An inspection vehicle of 5.2 kg needs feet that also carry its ballast and payload. Origin: hull axis, halfway along; the hull is 100 mm across.

- Two blocks under the hull, at +93 and -93 mm, have flat undersides 55.5 mm below the axis and two M3 threads each, 26 mm apart across. The front block must slide 1.5 mm each way before tightening.
- The blocks bolt to end rings whose inner faces are 200 mm apart.
- A ballast hanger with two M3 screws, 16 mm apart across, must fit at five stations 22 mm apart, the middle one at -4 mm. It reaches 98 mm below the axis.
- A payload plate 160 mm wide, with bevelled upper edges, is lashed under both sides; with its load it weighs 1.4 kg.
- Trim weights 31 mm across go near the front, on M5 screws. A lanyard takes an M5 screw at -93 mm on the centre line.
- Side thrusters begin 155 mm aft.
- Sea water; landings on one corner. 200 a year.

One sheet can be spine, legs and runners at once, with no joints to corrode. I laser cut it from 3 mm 5052, which bends well and stands up to the sea, then bend both sides down 45° and hard anodise it.

The flat spine is 198 mm long, 1 mm short of each ring, so it can be lifted in. It has slots for the front block, plain holes for the rear one, and five pairs of tapped holes for the ballast.

Four legs a side, 11 and 12 mm wide at the root, lead to runners about 271 mm long. These reach about 123 mm below the axis, past the ballast. If one corner takes all 51 N on its outer leg alone, the bend sees 51 × 68 / 18 = 193 MPa, about yield; the runner passes part of that to the next leg.

Large windows between the legs save weight and let water through. They leave a 10 mm strip along each runner for the plate's lashings. The trim screws' threads sit at the front of each frame.

The part in build123d (millimetres):

```python
"""Skid."""

from math import cos, radians, sin
from build123d import *

HULL_L = 190
RING_T = 5
DOME_FLANGE = 5
HULL_X = -RING_T - DOME_FLANGE
OVER_RINGS = HULL_L - 2 * HULL_X
MID_X = -OVER_RINGS / 2
SKID_T, SKID_TOP, SKID_BEND_R, SKID_ANGLE, SPINE_HALF, SPINE_FLAT = 3, -55.5, 4.5, 45, 12, 18.4
SKID_BARS = [(44, 55), (87, 99)]  # roots of the legs, from the skid's middle; the spine ends 1 short of each ring
WING_Y = SPINE_FLAT + (SKID_BEND_R + SKID_T) * sin(radians(SKID_ANGLE))
WING_Z = SKID_TOP - (SKID_BEND_R + SKID_T) * (1 - cos(radians(SKID_ANGLE)))
RUNNER_TOP, RUNNER_BOTTOM, TRIM_SPOT = 80, 90, (127, 71)
SKID_BLOCK_L = 14
SKID_SCREW_Y = 13
SKID_SLOT = 6  # the front block slides 1.5 each way, to meet its ring once the skid is in
SKID_SCREW_X = OVER_RINGS / 2 - RING_T - SKID_BLOCK_L / 2
BALLAST_X = -109
HANGER_SCREWS = [(0, 8), (0, -8)]
HANGER_XS = [BALLAST_X + 22 * k for k in range(-2, 3)]  # level in the middle, with the payload; each station trims 2.5 degrees
LANYARD_X = MID_X - SKID_SCREW_X
LANYARD_SCREW = 5


def circles(d, spots=((0, 0),), plane=Plane.XY, bore=0):
    with BuildSketch(plane) as sketch:
        with Locations(*spots):
            Circle(d / 2)
            if bore:
                Circle(bore / 2, mode=Mode.SUBTRACT)
    return sketch.sketch


def wing_outline():
    """One side frame of the skid: x along the hull, y down the slope from the end of the bend."""
    (a, b), (c, d) = SKID_BARS
    with BuildSketch() as wing:
        Polygon((0, 0), (d, 0), (137, 73), (127, RUNNER_BOTTOM), (0, RUNNER_BOTTOM), align=None)
        fillet(wing.vertices().filter_by(lambda v: v.X > d + 1), 10)
        with BuildSketch(mode=Mode.SUBTRACT) as windows:
            Polygon((-10, 0), (a, 0), (38, RUNNER_TOP), (-10, RUNNER_TOP), align=None)
            with BuildLine():
                Polyline((51, 56), (b, 0), (c, 0), (117, 58))
                ThreePointArc((117, 58), (85, 53), (51, 56))
            make_face()
            with BuildLine():
                Polyline((116, 65), (116, RUNNER_TOP), (49, RUNNER_TOP), (50, 63))
                ThreePointArc((50, 63), (85, 60), (116, 65))
            make_face()
            fillet(windows.vertices().filter_by(lambda v: v.Y > 1), 3)
        mirror(about=Plane.YZ)
    return wing.sketch


def spine_outline(out_to):
    """The skid's flat spine, with the roots of its eight legs and the slots for the front block."""
    with BuildSketch() as spine:
        Rectangle(2 * SKID_BARS[1][1], 2 * SPINE_HALF)
        for a, b in SKID_BARS:
            with Locations(((a + b) / 2, 0), (-(a + b) / 2, 0)):
                Rectangle(b - a, 2 * out_to)
        with Locations((SKID_SCREW_X, SKID_SCREW_Y), (SKID_SCREW_X, -SKID_SCREW_Y)):
            SlotOverall(SKID_SLOT, 3.4, mode=Mode.SUBTRACT)
    return spine.sketch


def wing_plane(side):
    """The outer face of the port (1) or starboard (-1) frame, from the skid's middle."""
    slope = radians(SKID_ANGLE)
    return Plane((0, side * WING_Y, WING_Z), x_dir=(side, 0, 0), z_dir=(0, side * sin(slope), cos(slope)))


def bend_section(plane, centre, radius, thickness, start, angle):
    """The section of a bend in sheet."""
    with BuildSketch(plane) as section:
        with BuildLine():
            inner, outer = CenterArc(centre, radius, start, angle), CenterArc(centre, radius + thickness, start, angle)
            Line(inner @ 0, outer @ 0)
            Line(inner @ 1, outer @ 1)
        make_face()
    return section.sketch


centre = (SPINE_FLAT, SKID_TOP - SKID_T - SKID_BEND_R)
with BuildPart() as skid:
    extrude(wing_plane(1) * wing_outline(), SKID_T, dir=-wing_plane(1).z_dir)
    extrude(circles(5, [TRIM_SPOT], wing_plane(1)), -SKID_T, mode=Mode.SUBTRACT)
    for a, b in SKID_BARS:
        for x in (a, -b):
            extrude(bend_section(Plane.YZ.offset(x), centre, SKID_BEND_R, SKID_T, 90 - SKID_ANGLE, SKID_ANGLE), b - a, dir=(1, 0, 0))
    mirror(about=Plane.XZ)
    extrude(Pos(Z=SKID_TOP) * spine_outline(SPINE_FLAT), -SKID_T)
    with BuildSketch(Plane.XY.offset(SKID_TOP)):
        with Locations((-SKID_SCREW_X, SKID_SCREW_Y), (-SKID_SCREW_X, -SKID_SCREW_Y)):
            Circle(1.7)
        with Locations(*[(station - MID_X + x, y) for station in HANGER_XS for x, y in HANGER_SCREWS]):
            Circle(1.5)
        with Locations((LANYARD_X - MID_X, 0)):
            Circle(LANYARD_SCREW / 2 + 0.15)
    extrude(amount=-SKID_T, mode=Mode.SUBTRACT)

result = skid.part
```
